Background: a toy robot's grey left forearm wears an orange guard on its outer side, in a front and a rear piece. This is the front one, 100,000 a year.

Requirements, with X outward from the robot's middle, Y up from the shoulder axis and Z forward:
- The forearm is a rounded oval. At Y −54, −45 and −35 it spans X 43.3–70.2, 41–71.3 and 40.5–69.8, with Z from −16.8, −20.5 and −22 to 9, 9 and 7.
- Its recess is 1.55 deep from this outline and opens forward by 1 to 1.5 degrees; the grey skin round it lies 0.1 inside the outline. The inner edge lies 0.1 inboard of a line through (57.8, −23), (56, −38.7), (45, −47.4), (45.8, −58) and on toward (42, −66); the cuff runs from about Y −28 to −61.8. Inboard of X 49, grey fills the recess behind a line through (Z, Y) 3.6, −46.1; 3.4, −53; 1.9, −56.5; 0, −58.1.
- A grey elbow pad on the outer side must stay visible; corners (Z, Y): 0, −60; 6.3, −59; 5.6, −45 (radius 12); −7, −34.5 (radius 6); −16, −41 (radius 6); −12, −52 (radius 9).
- The rear piece meets it at Z −7 from Y −30 to −42, sloping to Z 0 at Y −60.
- Holes of 2.6 along Z at (61, −37) and (59, −55.5) come out inside at Z 0.4 and 3.8.
- Styling wants a vent on the front.
- It gets knocked and rubbed; no paint.

Knocks and rubbing rule out a coating, so the guard is moulded in solid orange ABS. It is a curved sheet 1.5 mm thick that brings the forearm back to its full outline, 0.1 proud of the grey, with 0.05 behind it and 0.1 at its edges. The edges along the recess widen forward by 1 to 1.5 degrees, so the same direction serves for leaving the mould and for fitting to the arm. The free ends at the top and bottom narrow forward by as much.

An opening with 0.1 clearance lets the elbow pad through. The inboard edge is cut to a blunt land, since a curved sheet running out to nothing would fill badly and feel sharp.

The vent is only suggested: three slanting grooves 0.55 mm deep leave 0.95 mm of wall, so nothing opens into the arm. Two 2.4 mm pegs go through the holes and are staked inside to heads 4 mm across. They are moulded 2.2 mm over-long to supply the plastic for those heads.

CAD program (FreeCAD, mm):

```python
"""Guard front left."""

import math
import FreeCAD as App
import Part
from FreeCAD import Vector

DRAFT = 1.5
TRIM = 1.5  # thickness of the orange overlays
FIT = 0.1  # play a side between mouldings that locate each other
FAR = 60  # beyond every shell
ARM_PARTING = ((-100, 0), (-60, 0), (-42, -7), (-30, -7), (-18.5, 0), (30, 0))  # height, Z
FOREARM = ((-64, 48, 67.5, -10.6, 8.1, 0.08, 0), (-54, 43.3, 70.2, -16.8, 9, 0.1, -2.5), (-45, 41, 71.3, -20.5, 9, 0.1, -6), (-35, 40.5, 69.8, -22, 7, 0.1, -7), (-25, 42, 65, -20, 2.6, 0.1, -7))
CUFF = [(36, -61.8), (78, -61.8), (78, -28.5), (63, -27.6), (52.8, -29.6), (49.3, -37.6, 6), (42, -42), (36, -43)]
GUARD = [(42, -66), (80, -66), (80, -23), (57.8, -23), (56, -38.7), (45, -47.4), (45.8, -58)]
GUARD_LAND = [(3.7, -46), (3.5, -53), (2, -56.6), (0, -58.2), (-3, -58.2), (-6.8, -56.6), (-12.9, -50), (-15.3, -46)]  # blunts the hidden side of the guard's edge
ELBOW_PAD = [(0, -60), (6.3, -59), (5.6, -45, 12), (-7, -34.5, 6), (-16, -41, 6), (-12, -52, 9)]  # seen from the side: Z, height
VENT, LOUVRES = [(55.2, -42.6), (49.1, -47), (51.6, -54.4), (56, -51.2)], ((0, 0.26), (0.37, 0.63), (0.74, 1))
WRIST_X = 58
STAKE_D, STAKE_HEAD_D, STAKE_HEAD_H = 2.4, 4, 0.8
GUARD_STAKES = ((61, -37, 0.4), (59, -55.5, 3.8))


def tan(degrees):
    return math.tan(math.radians(degrees))


def between(table, at):
    """The row of a table at a value of its first column, on a straight line between its neighbours."""
    a, b = next(((a, b) for a, b in zip(table, table[1:]) if at <= b[0]), table[-2:])
    return [p + (q - p) * (at - a[0]) / (b[0] - a[0]) for p, q in zip(a, b)]


def strides(rows):
    return [math.hypot(b[0] - a[0], max(abs(q - p) for p, q in zip(a[1:5], b[1:5]))) for a, b in zip(rows, rows[1:])]


def faired(rows, split=12):
    """Many rows on curves that pass through the given ones and never overshoot them."""
    steps = strides(rows)
    rates = [[(q - p) / h for p, q in zip(a, b)] for a, b, h in zip(rows, rows[1:], steps)]
    slopes = [rates[0], *([2 * p * q / (p + q) if p * q > 0 else 0 for p, q in zip(a, b)] for a, b in zip(rates, rates[1:])), rates[-1]]
    return [[(1 + 2 * t) * (1 - t) ** 2 * a + t * (1 - t) ** 2 * h * p + t * t * (3 - 2 * t) * b + t * t * (t - 1) * h * q
             for a, b, p, q in zip(rows[k], rows[k + 1], slopes[k], slopes[k + 1])]
            for k, h in enumerate(steps) for t in (i / split for i in range(split))] + [list(rows[-1])]


def grown(rows, by):
    """The rows of the surface that lies so far outside (inside, if negative)."""
    out = []
    for a, row, b in zip(rows[:1] + rows, rows, rows[1:] + rows[-1:]):
        slopes = [(b[i] - a[i]) / (b[0] - a[0]) * (-1) ** i for i in range(1, 5)]
        rise = -by * math.sin(math.atan(sum(slopes) / 4))
        if not out or row[0] + rise > out[-1][0] + 0.01:
            out.append([row[0] + rise, *(row[i] + (-1) ** i * (by * math.hypot(1, s) + s * rise) for i, s in enumerate(slopes, 1)), *row[5:]])
    low, high = max(out[0][0], rows[0][0] - by), min(out[-1][0], rows[-1][0] + by)
    return [between(out, low), *(r for r in out if low + 0.01 < r[0] < high - 0.01), between(out, high)]


def spline(points, start, end):
    """A cubic edge through points at parameters 0, 1, 2 and so on, with the given derivatives at its ends."""
    first, last = points[0] + start * (1 / 3), points[-1] - end * (1 / 3)
    rows = [(0, 7, 2, points[1] * 12 - first * 3), *((1, 4, 1, p * 6) for p in points[2:-2]), (2, 7, 0, points[-2] * 12 - last * 3)]
    solved = []
    for low, mid, high, total in rows:
        if solved:
            mid = mid - low * solved[-1][0]
            total = total - solved[-1][1] * low
        solved.append((high / mid, total * (1 / mid)))
    poles = [last, points[-1]]
    for ratio, value in reversed(solved):
        poles = [value - poles[0] * ratio] + poles
    curve = Part.BSplineCurve()
    curve.buildFromPolesMultsKnots([points[0], first] + poles, [4] + [1] * (len(points) - 2) + [4], [float(k) for k in range(len(points))], False, 3)
    return curve.toShape()


def ring_at(y, x0, x1, z0, z1, full, mid):
    """One section of a body, widest at Z = mid. full: 0 an ellipse, 0.4 nearly a rectangle."""
    def spot(t):
        c, s = math.cos(t), math.sin(t)
        return Vector((x0 + x1) / 2 + (x1 - x0) / 2 * c * (1 + full * s * s), y, mid + (z1 - mid if s > 0 else mid - z0) * s * (1 + full * c * c))
    step = math.pi / 8
    return Part.Wire([spline([spot(k * step) for k in range(a, a + 9)],
                             *((spot(k * step + 1e-4) - spot(k * step - 1e-4)) * (step / 2e-4) for k in (a, a + 8))) for a in (2, 10)])


def body(rows, grow=0.0):
    """A smooth solid along Y through rows (y, x0, x1, z0, z1, full, mid), or its skin moved out or in by grow."""
    fine = grown(faired(rows), grow) if grow else faired(rows)
    runs = [0]
    for stride in strides(fine):
        runs.append(runs[-1] + stride)
    table = [[run, *row] for run, row in zip(runs, fine)]
    count = 2 * len(rows)
    rings = [ring_at(*between(table, runs[-1] * k / count)[1:]) for k in range(count + 1)]
    return Part.makeLoft(rings, True, False, False, 8)


def outline(points, z, grow=0.0):
    """A closed wire through corners (x, y) or (x, y, radius) at a height, or at z(y), moved outward by grow."""
    spots = [Vector(p[0], p[1], 0) for p in points]
    hand = math.copysign(1, sum(a.cross(b).z for a, b in zip(spots, spots[1:] + spots[:1])))
    lift = lambda v: v + Vector(0, 0, z(v.y) if callable(z) else z)
    corners = []
    for point, before, here, after in zip(points, spots[-1:] + spots, spots, spots[1:] + spots[:1]):
        a, b = (here - before).normalize(), (after - here).normalize()
        turn = math.atan2(a.cross(b).z, a.dot(b))
        here = here + (a + b).cross(Vector(0, 0, hand)) * (grow / (1 + a.dot(b)))
        if len(point) == 2:
            corners.append([lift(here)])
            continue
        radius = max(point[2] + grow * hand * math.copysign(1, turn), 0.15)
        reach = radius * abs(math.tan(turn / 2))
        middle = here + (b - a).normalize() * (radius * (1 / math.cos(turn / 2) - 1))
        corners.append([lift(v) for v in (here - a * reach, middle, here + b * reach)])
    edges = []
    for corner, following in zip(corners, corners[1:] + corners[:1]):
        if len(corner) == 3:
            edges.append(Part.Arc(*corner).toShape())
        edges.append(Part.LineSegment(corner[-1], following[0]).toShape())
    return Part.Wire(edges)


def prism(points, z0, z1, grow=0.0):
    """An outline drawn from z0 to z1."""
    return Part.Face(outline(points, z0, grow)).extrude(Vector(0, 0, z1 - z0))


def slab(points, back, front, draft=DRAFT, mid=0.0):
    """An outline drawn both ways from the parting, narrowing by the draft. This is reckoned from Z = 0, so a parting elsewhere alters the angle."""
    return Part.makeLoft([outline(points, back, -abs(back) * tan(draft)), outline(points, mid), outline(points, front, -front * tan(draft))], True, True)


def peg(x, y, z0, z1, d, draft=0.6):
    """A round post or hole that is d across at z1 and widens toward z0."""
    at, way, length = Vector(x, y, z0), Vector(0, 0, z1 - z0), abs(z1 - z0)
    if draft:
        return Part.makeCone(d / 2 + length * tan(draft), d / 2, length, at, way)
    return Part.makeCylinder(d / 2, length, at, way)


def sideways(points, x0, x1, grow=0.0):
    """An outline seen from the side, (Z, height), drawn along X."""
    return prism(points, -x0, -x1, grow).rotated(Vector(0, 0, 0), Vector(0, 1, 0), -90)


def stake_pegs(stakes, under):
    """Pegs that grow from an overlay's inner face, with their heads as staked."""
    pegs = [peg(x, y, z + 14, z, STAKE_D).common(under) for x, y, z in stakes]
    return pegs + [peg(x, y, z, z - STAKE_HEAD_H, STAKE_HEAD_D, 0) for x, y, z in stakes]


def arm_parting(y):
    return between(ARM_PARTING, y)[1]


def arm_side(side):
    """All that lies before (1) or behind (-1) the arm's cranked parting."""
    return sideways([*((z, y) for y, z in ARM_PARTING), (side * FAR, ARM_PARTING[-1][0]), (side * FAR, ARM_PARTING[0][0])], -20, 130)


def elbow_pad_zone(grow=0.0):
    return sideways(ELBOW_PAD, WRIST_X, 80, grow)


def cuff_zone():
    return slab(CUFF, -30, 16, mid=arm_parting)


def guard_zone():
    return slab(GUARD, -30, 16, -DRAFT, arm_parting)


def guard_sleeve(side):
    sleeve = body(FOREARM).common(cuff_zone()).common(guard_zone())
    for tool in (elbow_pad_zone(FIT), body(FOREARM, -TRIM), sideways(GUARD_LAND, 40, 49), arm_side(-side)):
        sleeve = sleeve.cut(tool)
    return sleeve


def make_guard_front_left():
    a, b, c, d = (Vector(x, y, 0) for x, y in VENT)
    guard = guard_sleeve(1)
    floor = body(FOREARM, -0.55)
    for start, end in LOUVRES:
        louvre = [tuple(p + (q - p) * t)[:2] for p, q, t in ((a, d, start), (b, c, start), (b, c, end), (a, d, end))]
        guard = guard.cut(prism(louvre, 0, 14).cut(floor))
    return guard.multiFuse(stake_pegs(GUARD_STAKES, body(FOREARM, -TRIM / 2))).removeSplitter()


result = make_guard_front_left()
Part.show(result)
```
